- Closes the side of a robot's forearm over two wrist motors and their cable loops. Fitters take it off to reach the plugs.
- Axes: x along the forearm from the elbow, y left, z up, from the forearm's turning axis. The opening faces right.
- Rim of the casting: flat at y −86, with eight M4 threads at x 396, 460, 524 and 588, z ±66.5.
- A foam gasket on the rim must end up 1 mm thick, neither looser nor tighter.
- Rear: a casting shoulder at x 375.5. Front: a bulkhead at x 610, against which a foam strip needs a gap of 1.3 mm.
- The casting's skin is an arch 144 high with its crown at y −119. The outside should continue it.
- Motors reach y −96, cable loops about y −104.
- A label of 115 × 22 must not be scraped off.
- Coolant mist, chips, knocks; no structural load.
- Quantity: 2,000 a year.

An arched shell with eight fixing points, 2,000 times a year, pays for a mould. ABS with a 3.5 mm wall takes knocks and needs no paint.

The shell continues the casting's arch from x 376 to 608.7. The front end is left open toward the bulkhead, for the foam strip to seal. This end too leans 1.5° in the mould. Left so, its gap would grow from 1.3 mm at the rim to 2.1 mm at the crown, and the strip is only 2 mm thick. The end is therefore moulded 1.5 mm longer, which leaves 0.7 mm to mill at the crown, and is milled square at x 608.7 in the drilling jig. The crown's inner face is at y −115.5, more than 10 mm clear of the cable loops. The end wall leans 1.5° for release, and blends into the arch inside.

Screws straight onto ABS would creep loose and crush the gasket. Each hole is therefore 5.5 mm wide, for a pressed-in brass sleeve. The ears under the screw heads are 3 mm thick; with 1 mm of gasket that makes 4 mm, the sleeve's length, so the sleeve stops on the casting at the right squeeze.

Dimples in the arch give the screw heads and the key room. The label lies in a field of about 120 × 26 mm, sunk 1 mm. The screw holes are drilled in a jig.

The part in CadQuery (millimetres):

```python
"""Forearm cover."""

import math
import cadquery as cq

DRAFT = math.tan(math.radians(1.5))

SIDE_Y = -119
ARCH_HALF = 72
ARCH_WIDTH = 31
COVER_WALL = 3.5
BULKHEAD_X = 610
WINDOW_X = 376
WINDOW_Y = -86
FOAM_GAP = 1
SLEEVE_D = 5.5
SLEEVE_L = 4
SCREWS = [(x, z) for x in range(396, 589, 64) for z in (-66.5, 66.5)]
SEAT_Y = WINDOW_Y - SLEEVE_L
COVER_MOUTH_Y = WINDOW_Y - FOAM_GAP
COVER_EAR_D = 11.2
END_SEAL_GAP = 1.3
END_X = BULKHEAD_X - END_SEAL_GAP


def arch(x0, x1, wall):
    """The forearm's side as a solid bar, moved inward by the wall."""
    half = [(SIDE_Y + ARCH_WIDTH, ARCH_HALF), (SIDE_Y + 1.5, ARCH_HALF / 2)]
    points = [(-60, ARCH_HALF), *half, (SIDE_Y, 0), *((y, -z) for y, z in reversed(half)), (-60, -ARCH_HALF)]
    profile = cq.Workplane("YZ", origin=(x0, 0, 0)).polyline(points).close()
    if wall:
        profile = profile.offset2D(-wall)
    return (
        profile.extrude(x1 - x0)
        .edges("|X").filter(lambda e: -100 < e.Center().y < -80).fillet(14 - wall)
        .edges("|X").filter(lambda e: 20 < abs(e.Center().z) < 50).fillet(75 - wall)
    )


def recess(x, z, length, width, r, y0, y1, spread):
    """A rounded rectangle at y0 that has grown by spread on every side at y1."""
    start = cq.Sketch().rect(length, width).vertices().fillet(r)
    end = cq.Sketch().rect(length + 2 * spread, width + 2 * spread).vertices().fillet(r + spread)
    return (
        cq.Workplane("XZ", origin=(x, y0, z))
        .placeSketch(start, end.moved(cq.Location(cq.Vector(0, 0, y0 - y1))))
        .loft(ruled=True)
    )


def forearm_cover_form(wall=0):
    """An arched shell that is open toward the bulkhead, with an ear and a dimple for each screw and a sunk field for the label."""
    x0, x1, mouth = WINDOW_X + wall, END_X + wall, COVER_MOUTH_Y + (1 if wall else 0)
    bottom = SIDE_Y - 2
    block = (
        cq.Workplane("XY")
        .polyline([(x0, mouth), (x0 + (mouth - bottom) * DRAFT, bottom), (x1, bottom), (x1, mouth)])
        .close()
        .extrude(80, both=True)
    )
    form = arch(x0 - 1, x1 + 1, wall).intersect(block)

    if wall:  # inside, the end wall blends into the arch
        form = form.faces("<X").edges().filter(lambda e: e.Center().y < mouth - 0.1).fillet(wall / 2)

    for x, z in SCREWS:
        if not wall:
            ear = cq.Solid.makeCone(
                COVER_EAR_D / 2, COVER_EAR_D / 2 + 0.1, mouth - SEAT_Y,
                cq.Vector(x, SEAT_Y, z), cq.Vector(0, 1, 0),
            )
            form = form.union(cq.Workplane(obj=ear))
        grow = 0.8 * wall
        dimple = recess(
            x, z + math.copysign(15.5, z), 9 + 2 * grow, 40 + 2 * grow, 4.4 + grow,
            SEAT_Y + 1.5 * wall, SEAT_Y - 20, 1,
        )
        form = form.cut(dimple)

    label = recess(480, 0, 120 + 2 * wall, 26 + 2 * wall, 4 + wall, SIDE_Y + 1 + wall, SIDE_Y - 1 + wall, 2)
    return form.cut(label)


sleeve_holes = (
    cq.Workplane("XZ", origin=(0, WINDOW_Y, 0))
    .pushPoints(SCREWS)
    .circle(SLEEVE_D / 2)
    .extrude(SLEEVE_L + 1)
)

result = forearm_cover_form().cut(forearm_cover_form(COVER_WALL)).cut(sleeve_holes)
```
